- The upright cutting edge at one side of a clamshell's mouth, which slices the soil ahead of the shell's side.
- Datum: the shell's pivot, with the shell closed. The closing plane is 155 mm in front.
- Behind it: a 5 mm side plate that ends 105 mm in front of the pivot and reaches up to pivot level. Inner faces are flush.
- Below: the end of a bottom lip butts against its inner face. The lip's underside falls 12 degrees toward the mouth and ends 324 mm below the pivot.
- The lips must touch first when the shells shut.
- Stones get caught at the edge. The shell closes on them with 1560 N m about its pivot: 4.8 kN at the lip, and 29 kN at 54 mm below the pivot.
- Abrasive soil, wet and dry.
- 800 of this hand each year.

Abrasion decides the material: 450 HB wear plate, laser-cut and bevelled, then welded with preheat. At 8 mm it is 3 mm thicker than the side plate. With the inner faces flush, that step lies outside, so the cutter opens a path slightly wider than the side plates behind it.

It is 49.5 mm wide and stops 0.5 mm short of the closing plane, so that the lips meet first. The lower end follows the lip's underside and covers the front half of the lip's end. The top slopes from pivot level at the back to 54 mm below it at the mouth.

A 25 degree bevel on the inside leaves a land of 2 mm at the outer face. The outside stays flat along the trench wall, and the land keeps the edge from chipping on stones. The bevel makes this a handed part.

The bevel is milled, and stops at the upper face of the 10 mm lip. Below that the cutter keeps its full 8 mm, and the lip's end butts against it right to the mouth. If the bevel ran on down past the lip, the lip's end would stand clear of the cutter over the front 13 mm, by 6 mm at the mouth, and stones would wedge in this notch. The price is a blunt foot at the mouth, 8 mm thick and 10 mm high.

The part in CadQuery (millimetres):

```python
"""Left cutter, lying on its inner face: origin on the pivot's axis, x away from the mouth, y up, z outward."""

import math
import cadquery as cq


def polar(r, angle, about=(0, 0)):
    return about[0] + r * math.cos(math.radians(angle)), about[1] + r * math.sin(math.radians(angle))


PIVOT_X = 155
SHELL_INSIDE = 320  # the shell's inside width; here it only makes the bevel's cut long enough
BACK_T = 5
CUTTER_T = 8
TOP_FRONT = (86, 0)
TOP_SLOPE = 30
TOP_W = 80
BACK_LEAN, BACK_FLAT, BACK_R, BACK_ARC = 14, 50, 300, 58
LIP_SLOPE, LIP_PROUD = 12, 2
LIP_T = 10
EDGE_LAND = 2
EDGE_BEVEL = 25
CUTTER_W, CUTTER_DROP = 50, 54
TOP_REAR = polar(TOP_W, -TOP_SLOPE, TOP_FRONT)
BACK_KNEE = polar(BACK_FLAT, -90 - BACK_LEAN, TOP_REAR)
BACK_CENTRE = polar(BACK_R, 180 - BACK_LEAN, BACK_KNEE)
BACK_END = polar(BACK_R, -BACK_LEAN - BACK_ARC, BACK_CENTRE)
LIP_GAP = polar(BACK_T, 90 - BACK_LEAN - BACK_ARC - LIP_SLOPE)[1]  # the seam opens outward
LIP_HEEL = polar(LIP_PROUD, LIP_SLOPE - 90, polar(LIP_GAP, 180 + LIP_SLOPE, BACK_END))
SEAM_X = CUTTER_W - PIVOT_X


def under_lip(x, start):
    """The point at x on the line through start that falls toward the mouth like the lip."""
    return x, start[1] + (x - start[0]) * math.tan(math.radians(LIP_SLOPE))


def bevel(x, z, way):
    """The wedge that cuts a bevel rising toward +x from an edge along y; way = -1 takes it off the underside."""
    run = CUTTER_W
    return (
        cq.Workplane("XZ")
        .polyline([(x, z), polar(run, way * EDGE_BEVEL, (x, z)), (x, z + way * run)])
        .close()
        .extrude(2 * SHELL_INSIDE, both=True)
    )


way = -1

mouth = -PIVOT_X + 0.5  # the lips meet first
cutter = (
    cq.Workplane("XY")
    .polyline([under_lip(mouth, LIP_HEEL), under_lip(SEAM_X, LIP_HEEL), (SEAM_X, 0), (mouth, -CUTTER_DROP)])
    .close()
    .extrude(CUTTER_T)
    .cut(bevel(mouth, CUTTER_T / 2 - way * (CUTTER_T / 2 - EDGE_LAND), way))
)

# The foot keeps its full thickness, as the lip's end butts against it
lip_top = LIP_HEEL[0], LIP_HEEL[1] + LIP_T / math.cos(math.radians(LIP_SLOPE))
foot = (
    cq.Workplane("XY")
    .polyline([
        under_lip(mouth, LIP_HEEL),
        under_lip(SEAM_X, LIP_HEEL),
        under_lip(SEAM_X, lip_top),
        under_lip(mouth, lip_top),
    ])
    .close()
    .extrude(CUTTER_T)
)

result = cutter.union(foot)
```
